The plastic cover of a mobile robot has a hand grip in each side, and behind the opening there are cables and electronics. This part keeps fingers out of them. It stands on a horizontal steel plate; measured from that plate, the opening runs from 1 to 26 mm high, 292 mm wide at the bottom and 212 at the top. The cover is 4.3 mm thick. Its outer face is flat for 106 mm to each side of the middle, then runs outward by 18 mm over the next 40. A chassis wall stands 32 mm behind the foot of the flat face, and the cover leans inward by 2.5° as it rises. Only a hand's push loads the part; 400 a year are needed.

Fingers need depth behind the lip, and the ends of the opening must be closed as well as its back. One strip of 1.5 mm DC01 does both, laser-cut, folded three times and welded to the plate. Fingers touch its edges, so the blank is brushed to an edge break of 0.3 mm before it is folded.

The back is 200 mm wide. Its face stands 16.5 mm behind the foot of the cover's flat outer face. At the lip the cover's lean takes 1.1 mm of that and its wall 4.3, which leaves about 11 mm behind the lip for fingertips; the back still clears the chassis wall.

At each end a cheek bends outward by 28°, roughly along the cover's own slanting flanks. The cheeks spread to 298 mm overall, just beyond the 292 mm opening, so from straight ahead no gap shows at its ends.

A strip 30 mm high would overlap the opening's upper edge by 4 mm, and so block a straight reach inward. It would not stop a finger that hooks up behind the lip: the pocket would be open at the top, and the cables within reach over the strip's edge.

So the strip is 52 mm high, and the top of its back is folded outward as a lid that reaches 7 mm from the face. That leaves 24.5 mm above the lip for fingertips. At the lid's height the cover's lean takes 2.2 mm of the 16.5 and its wall 4.3, so the gap between lid and cover is 3 mm.

The cheeks end 3 mm below the top of the lid, clear of its fold, and the lid runs on over them to 112 mm from the middle. If it ended with its fold, a hole about 9 mm wide would stay open at each end. Beyond the lid, the gap between cheek and cover narrows from 5 mm to 2.

The model, in build123d:

```python
"""Grip liner, behind a hand grip of the cover. Its back lies in XY with y the height above the ground that the robot stands on; the top of the steel plate is at y = 159. The cheeks and the lid fold up to +z, towards the cover."""

from math import cos, radians, sin, tan
from build123d import *

SLOT_HIGH = 157
SLOT_PLATE_T = 2
GRIP_TOP = 185
GRIP_HALF = 100
GRIP_CHEEK = 26
GRIP_SPLAY = 62
GRIP_T = 1.5
LID_TOP = GRIP_TOP + 26
LID_REACH = 7  # from the face of the back
LID_HALF = 112  # its ends lie over the cheeks
LEDGE = SLOT_HIGH + SLOT_PLATE_T


def angle_section(along, rise, t, lean=0):
    """Sheet bent at an inside radius of one thickness: a leg along +x, and a leg up +y that leans over it, or away from it if lean is negative."""
    slant = tan(radians(lean))
    heel = t / cos(radians(lean)) + t * slant
    top = Vector(rise * slant, rise)
    with BuildSketch() as section:
        Polygon((0, 0), (along, 0), (along, t), (heel, t), top + Vector(cos(radians(lean)), -sin(radians(lean))) * t, top, align=None)
        fillet(section.vertices().sort_by_distance((0, 0))[0], 2 * t)
        fillet(section.vertices().sort_by_distance((heel, t))[0], t)
    return section.sketch


with BuildPart() as liner:
    with BuildSketch(Plane.XZ.offset(-LEDGE)):
        with Locations((-GRIP_HALF, 0)):
            add(angle_section(GRIP_HALF, GRIP_CHEEK, GRIP_T, -GRIP_SPLAY))
        mirror(about=Plane.YZ)
    extrude(amount=LEDGE - LID_TOP + 2 * GRIP_T)  # back and cheeks end where the lid's fold begins
    with BuildSketch(Plane((0, LID_TOP, 0), x_dir=(0, -1, 0), z_dir=(-1, 0, 0))):
        add(angle_section(3 * GRIP_T, GRIP_T + LID_REACH, GRIP_T))
    extrude(amount=GRIP_HALF - 2 * GRIP_T, both=True)  # the fold stops short of the cheeks' folds
    with BuildSketch(Plane.XZ.offset(-LID_TOP)):
        with Locations((0, 2 * GRIP_T)):
            Rectangle(2 * LID_HALF, LID_REACH - GRIP_T, align=(Align.CENTER, Align.MIN))
    extrude(amount=GRIP_T)

result = liner.part
```
